Forklift forks, 125 wide and 45 thick, lift a 400 kg coil cradle off a vehicle by two pockets that run across it; 40 pocket linings a year are needed. Each stands on the cradle's 8 mm base plate, which is 1,200 mm across and widens to 1,280 at the pocket. Measured from the pocket's centre, two solid bars, 70 mm wide, cross over it at x = ±200, their undersides 62 mm above the base. A 5 t coil right above can press 24.5 kN through each bar. Removable posts, up to 50 mm thick here, drop through bar and pocket into the base at x = ±200, y = ±32 and ±96. They are drawn before lifting. Drivers do not always aim well.

The base plate already makes the pocket's floor, so what is missing is a roof and two sides: an upturned U of 4 mm S235, bent from one laser-cut blank. It is 62 high, to meet the bars, and 266 wide. Inside that leaves 258 × 58 mm, 13 mm over the fork's thickness and twice its width, for a driver who is a little off.

At 1,280 mm it runs out with the base's lips, so the forks meet the lining before the cradle's side.

The sides carry the bars. The roof is flat only up to the bends, so a bar bears 6 mm inside each side's middle and bends it with 12.25 kN × 6 mm = 74 N·m. Spread at 1 : 2.5 through the bend's 8 mm outer radius, the load takes 110 mm of side: 28 MPa of compression and 251 MPa of bending. That is over S235's 235 MPa, so the side's surface yields a little under the first full load. Fully yielded, the side holds 110 × 4² / 4 mm³ × 235 MPa = 103 N·m, 1.4 times what is asked.

The posts pass through eight 52 mm holes in the roof. The outer ones end only 3 mm from the bends and would be pulled oval if cut first, so all are drilled after bending. The mouths' edges are broken, and the legs are welded to the base.

The part in CadQuery (millimetres):

```python
"""Fork channel, modelled upside down: the roof's top lies at z = 0, and the legs end at z = 62, where the base is.

Posts that stand in it are pulled out before the cradle is lifted off.
"""

import cadquery as cq

POST_X = 200
POST_PITCH = 64
POST_HOLES = 24
POST_PASS = 52
FORK_Y = 384
FORK_W = 266
FORK_H = 62
FORK_T = 4
FORK_L = 1280
POST_ROW = [POST_PITCH * (k - (POST_HOLES - 1) / 2) for k in range(POST_HOLES)]
BOTH = (1, -1)


def trough(width, height, radius):
    """A bar along x that stands on z = 0, with its two lower long edges rounded."""
    return (
        cq.Workplane("XY")
        .box(FORK_L, width, height, centered=(True, True, False))
        .edges("|X and <Z")
        .fillet(radius)
    )


def channel(width, height, thickness):
    """A U whose back lies at 0 and whose legs stand up."""
    inside = trough(width - 2 * thickness, height - thickness, thickness)
    return trough(width, height, 2 * thickness).cut(inside.translate((0, 0, thickness)))


posts = (
    cq.Workplane("XY")
    .pushPoints([(i * POST_X, y - FORK_Y) for i in BOTH for y in POST_ROW if abs(y - FORK_Y) < FORK_W / 2])
    .circle(POST_PASS / 2)
    .extrude(FORK_T)
)

result = channel(FORK_W, FORK_H, FORK_T).cut(posts)
```
